- Purpose: pass the clamping force of a locknut to the inner rings of a ball screw's bearings, turning with them at 50 rpm.
- Datum: the outer bearing's end face, z 0, z outward along the screw.
- Inner ring: bore 8, outside 12.5. Standing round it are the outer ring and a shim, bore 16, up to 0.7 thick.
- Screw: 8 mm journal, M8 × 1 thread from z 1 to z 10, where a pulley begins.
- Locknut: 16 across, 6.5 long.
- Thrust 250 N on top of the nut's clamping force.
- Quantity 400 a year.

Tightened straight onto the bearing, the 16 mm locknut could rub on the standing shim, whose bore is also 16. The ring moves it out. At 3 mm long it leaves at least 2.3 mm between nut and shim, and the nut ends at z 9.5, half a millimetre before the pulley.

An outside of 11.5 mm stays within the 12.5 inner ring, so nothing standing is touched. The bore is 8.1 mm and slides over the thread.

It is turned from free-cutting steel bar, which stands the clamping on so small a face: after the 0.3 mm edge breaks about 34 mm² is left, and the thrust alone makes 7 N/mm². Both ends are faced in a collet, because a ring out of square would tilt the bearings. It is tumbled and blackened.

CAD program (CadQuery, mm):

```python
"""Spacer."""

import cadquery as cq

JOURNAL_D = 8
SPACER_D, SPACER_L = 11.5, 3
EDGE = 0.3
SPACER_BORE = JOURNAL_D + 0.1

# Between the locknut and the inner rings
spacer = (
    cq.Workplane("XY")
    .circle(SPACER_D / 2)
    .circle(SPACER_BORE / 2)
    .extrude(SPACER_L)
    .edges("%CIRCLE")
    .chamfer(EDGE)
)

result = spacer
```
